Two screened cables leave a motor's coil holder side by side. This part presses them into the holder, so that a tug never reaches the solder joints and the screens touch bare metal. Datum: the middle of the holder's flat clamping face.

- Clamping face: 17 mm wide, 6 mm along the cables, with an M2.5 thread at the datum.
- Cables: 4.1 mm at 5 mm to one side, 3.8 mm at 5 mm to the other, each with its screen folded back over the jacket.
- The holder's half-round grooves, of 2 mm radius, are 2.0 mm deep for the thicker cable and 1.85 mm for the thinner. A 0.15 mm bead crosses each at mid-length.
- A steel plate with magnets slides past, 5.5 mm in front of the clamping face. Nothing may touch it or be drawn to it.
- 300 a year.

The grip must not depend on how hard someone turns the screw. So the cap closes metal to metal on the holder, and the groove depths alone set the squeeze. Grooves of 2.0 and 1.85 mm match the holder's and pinch each cable by 0.1 mm. A 0.15 mm bead in the cap meets the holder's, which makes 0.4 mm at that line and stops the jacket from slipping.

It is a block of 4.5 × 6 × 16.6 mm, milled from aluminium 6061-T6, which the passing magnets do not attract, and anodised. The holder's bare grooves do the earthing.

One M2.5 screw between the cables loads both alike. It is of A4 stainless steel, because the passing magnets would pull at an ordinary steel one. Its counterbore, 4.8 mm wide and 2.6 mm deep, sinks the 2.5 mm head, so that the whole joint stays 1 mm clear of the moving plate. That leaves 1.9 mm of metal under the head.

The model, in FreeCAD:

```python
"""Cable cap."""

import math

import FreeCAD as App
import Part
from FreeCAD import Vector

HOLDER_H = 17
LUG_L = 6
CAP_T = 4.5
CABLE_PITCH, CABLE_GROOVE, MOTOR_CABLE, HALL_CABLE = 10, 4, 4.1, 3.8
SQUEEZE = 0.1
BEAD = 0.3
BEAD_END = 1  # the deep groove ends in a ball, centred so far from the bead
PLAY = 0.2
CABLES = {-CABLE_PITCH / 2: MOTOR_CABLE, CABLE_PITCH / 2: HALL_CABLE}  # diameter at each groove of the cap
CAP_SCREW_D, CAP_SCREW_BORE = 2.7, (4.8, 2.6)  # diameter; diameter and depth of the counterbore


def deep_groove():
    """Both deep ends of a groove along y, with their balls meeting at the bead."""
    r = CABLE_GROOVE / 2
    end = BEAD_END + LUG_L / 2
    waist = math.sqrt(r**2 - BEAD_END**2)
    a = math.asin(BEAD_END / r) / 2
    mid_x, mid_y = r * math.cos(a), BEAD_END - r * math.sin(a)
    profile = Part.Wire([
        Part.makePolygon([Vector(0, end, 0), Vector(0, -end, 0), Vector(r, -end, 0), Vector(r, -BEAD_END, 0)]),
        Part.Arc(Vector(r, -BEAD_END, 0), Vector(mid_x, -mid_y, 0), Vector(waist, 0, 0)).toShape(),
        Part.Arc(Vector(waist, 0, 0), Vector(mid_x, mid_y, 0), Vector(r, BEAD_END, 0)).toShape(),
        Part.makePolygon([Vector(r, BEAD_END, 0), Vector(r, end, 0), Vector(0, end, 0)]),
    ])
    return Part.Face(profile).revolve(Vector(0, 0, 0), Vector(0, 1, 0), 360)


def cable_grooves(part, side):
    """Cuts half of each cable's seat: a shallow groove, deepened from both ends up to the bead."""
    for z, d in CABLES.items():
        x = side * (d - SQUEEZE - CABLE_GROOVE) / 2
        start = Vector(x - side * BEAD / 2, -LUG_L / 2, z)
        part = part.cut(Part.makeCylinder(CABLE_GROOVE / 2, LUG_L, start, Vector(0, 1, 0)))
        part = part.cut(deep_groove().translated(Vector(x, 0, z)))
    return part


height = HOLDER_H - 2 * PLAY
cap = Part.makeBox(CAP_T, LUG_L, height, Vector(-CAP_T, -LUG_L / 2, -height / 2))
cap = cable_grooves(cap, -1)

# cap screw
left = Vector(-CAP_T, 0, 0)
cap = cap.cut(Part.makeCylinder(CAP_SCREW_D / 2, CAP_T, left, Vector(1, 0, 0)))
cap = cap.cut(Part.makeCylinder(CAP_SCREW_BORE[0] / 2, CAP_SCREW_BORE[1], left, Vector(1, 0, 0)))

result = cap.removeSplitter()
Part.show(result)
```
